Inside the root of a detachable foam wing panel, one piece must hold four others in line with each other, so that loads pass between them and not through the foam. Measured from the axis of a 10 mm joiner sleeve that crosses it squarely, the other three are a 5 mm spar 76 mm ahead and 7 mm below, swept back 27° and rising 3° toward the wing's tip; a 28 × 3 mm tongue centred 108 mm ahead and 4.5 mm below; and a 13 × 7 mm electrical plug 26 mm behind and 3 mm below. The sleeve presses upward with 28 N and the tongue with 15 N in the hardest pull-up, the wing's lower skin lies 13 mm below the axis at its deepest and 10 mm below at 39 mm aft, the upper skin is at least 10.5 mm above, and 2,000 are needed a year.

All four neighbours cross one plane, so a flat plate with closed openings does the job, and laser cutting puts every opening in place in one set-up. Birch plywood glues well to carbon tube and to other wood. It is 4 mm thick, so the sleeve's 28 N bears on 10 × 4 mm at 0.7 MPa.

The plate runs 169 mm from ahead of the tongue to behind the plug. Its lower edge follows the wing's skin in three straight lines, and its top is straight, 8 mm above the sleeve's axis. That leaves about 6 mm of wood under the sleeve and 3 mm over it. The pull-up loads the 3 mm: 28 N on two shear planes of 3 × 4 mm is 1.2 MPa, where birch plywood bears about 9.

The sleeve's hole is round with 0.1 mm of play. The spar passes at a slant, so its hole is a slot 8 mm long: 5.6 mm for the slanted tube and 2.1 mm for its run through the thickness. The slot is 5.3 mm high. The tube with its 0.2 mm rise through the plate would fill 5.2 mm, with no play to slide it in or for glue; the added 0.1 mm gives it the same play as the sleeve. Tongue and plug have rectangular openings with 0.15 to 0.2 mm of play for glue. Another slot, 50 × 9 mm, lies between spar and sleeve.

The part in CadQuery (millimetres):

```python
"""Root rib. In the finished plate x runs aft and y up, and the sleeve's axis is at (286, 33). The wing's lines are in x outward, y aft and z up."""

import math
import cadquery as cq

ROOT_X, TIP_X = 190, 575
ROOT_NOSE, TIP_NOSE = (106, 29.5), (341, 44)
ROOT_TAIL, TIP_TAIL = (447, 32), (560, 50)
EDGE_T = 3
AEROFOIL = [(0, 0, 0), (0.5, 0.85, 0.6), (2, 1.85, 1.2), (5, 3.1, 1.85), (10, 4.3, 2.4), (20, 5.45, 2.85), (30, 5.7, 2.95),
            (45, 5.15, 2.8), (60, 3.85, 2.35), (75, 2.2, 1.65), (90, 0.7, 0.75), (100, 0, 0)]
SPLIT_Z = 30  # height of the tongue's upper face and of the plug's middle
JOINER_Y = 286
JOINER_Z = 33
SLEEVE_D = 10
SPAR_D = 5
SPAR_SHARE = 0.3
SPAR_DEPTH = 3.5
PLY = 3
ROOT_PLY = 4
TONGUE_Y = 178
TONGUE_W = 28
ROOT_RIB_X = 191.5
RIB_TOP = 41
ROOT_RIB_Y = (156, 208, 250, 325)
ROOT_PLUG_Y = 312
ROOT_PLUG = (12, 13, 7)


def curve(rows, at, column=1):
    """A column of a table, read on a smooth curve that doesn't overshoot its rows."""
    xs, ys = [r[0] for r in rows], [r[column] for r in rows]
    rates = [(b - a) / (q - p) for p, q, a, b in zip(xs, xs[1:], ys, ys[1:])]
    slopes = [rates[0], *(2 * p * q / (p + q) if p * q > 0 else 0 for p, q in zip(rates, rates[1:])), rates[-1]]
    k = min(max(sum(x <= at for x in xs) - 1, 0), len(xs) - 2)
    h = xs[k + 1] - xs[k]
    t = (at - xs[k]) / h
    return (1 + 2 * t) * (1 - t) ** 2 * ys[k] + t * (1 - t) ** 2 * h * slopes[k] + t * t * (3 - 2 * t) * ys[k + 1] + t * t * (t - 1) * h * slopes[k + 1]


def along_span(root, tip, x):
    return [a + (b - a) * (abs(x) - ROOT_X) / (TIP_X - ROOT_X) for a, b in zip(root, tip)]


def rounding(distance, radius):
    """0 at an edge, rising on a quarter circle to 1."""
    return math.sqrt(1 - (1 - min(max(distance / radius, 0), 1)) ** 2)


def section_height(share, chord, side, fullness=1.0, edge_t=EDGE_T):
    """The skin above (side 1) or below (-1) the chord line."""
    share = min(max(share, 0), 1)
    table = [(math.sqrt(at / 100), above, below) for at, above, below in AEROFOIL]
    edge = edge_t / 2 * share * rounding((1 - share) * chord, 2 * EDGE_T)
    return side * (fullness * curve(table, math.sqrt(share), 1 if side > 0 else 2) * chord / 100 + edge)


def wing_point(x, share, side):
    (y0, z0), (y1, z1) = along_span(ROOT_NOSE, TIP_NOSE, x), along_span(ROOT_TAIL, TIP_TAIL, x)
    return cq.Vector(x, y0 + (y1 - y0) * share, z0 + (z1 - z0) * share + section_height(share, y1 - y0, side))


def wing_share(x, y):
    nose, tail = along_span(ROOT_NOSE, TIP_NOSE, x)[0], along_span(ROOT_TAIL, TIP_TAIL, x)[0]
    return (y - nose) / (tail - nose)


def spar_line():
    """Start and direction of the spar, which begins in the root rib"""
    root, tip = (wing_point(x, SPAR_SHARE, -1) + cq.Vector(0, 0, SPAR_D / 2 + SPAR_DEPTH) for x in (ROOT_RIB_X, TIP_X))
    return root, (tip - root).normalized()


def rib_face(x, thickness, corners):
    """A rib's face in (y, z), just inside the lower skin, with closed holes for the sleeve and for the spar, which crosses it at a slant."""
    start, way = spar_line()
    spar = start + way * ((x + thickness / 2 - start.x) / way.x)
    lower = [(y, round(wing_point(x + thickness, wing_share(x + thickness, y), -1).z + 0.1, 1)) for y in corners]
    slot_w = SPAR_D + 1 + thickness / 2
    slot_h = SPAR_D + 0.1 + thickness / 20  # the tube, its play, and its rise through the plate
    return (
        cq.Sketch()
        .polygon([*lower, (corners[-1], RIB_TOP), (corners[0], RIB_TOP), lower[0]])
        .vertices("<X or >X")
        .fillet(2)
        .reset()
        .push([(JOINER_Y, JOINER_Z)])
        .circle(SLEEVE_D / 2 + 0.05, mode="s")
        .reset()
        .push([(spar.y, spar.z)])
        .slot(slot_w - slot_h, slot_h, mode="s")
        .reset()
    )


def make_root_rib():
    """Holds the sleeve, the spar, the tongue and the root plug to one another."""
    face = (
        rib_face(ROOT_RIB_X, ROOT_PLY, ROOT_RIB_Y)
        .push([(TONGUE_Y, SPLIT_Z - PLY / 2)])
        .rect(TONGUE_W + 0.2, PLY + 0.15, mode="s")
        .reset()
        .push([(ROOT_PLUG_Y, SPLIT_Z)])
        .rect(ROOT_PLUG[1] + 0.15, ROOT_PLUG[2] + 0.15, mode="s")
        .reset()
        .push([((ROOT_RIB_Y[1] + JOINER_Y) / 2, SPLIT_Z + 0.5)])
        .slot(50 - 9, 9, mode="s")
        .reset()
    )
    return cq.Workplane("XY").placeSketch(face).extrude(ROOT_PLY)


result = make_root_rib()
```
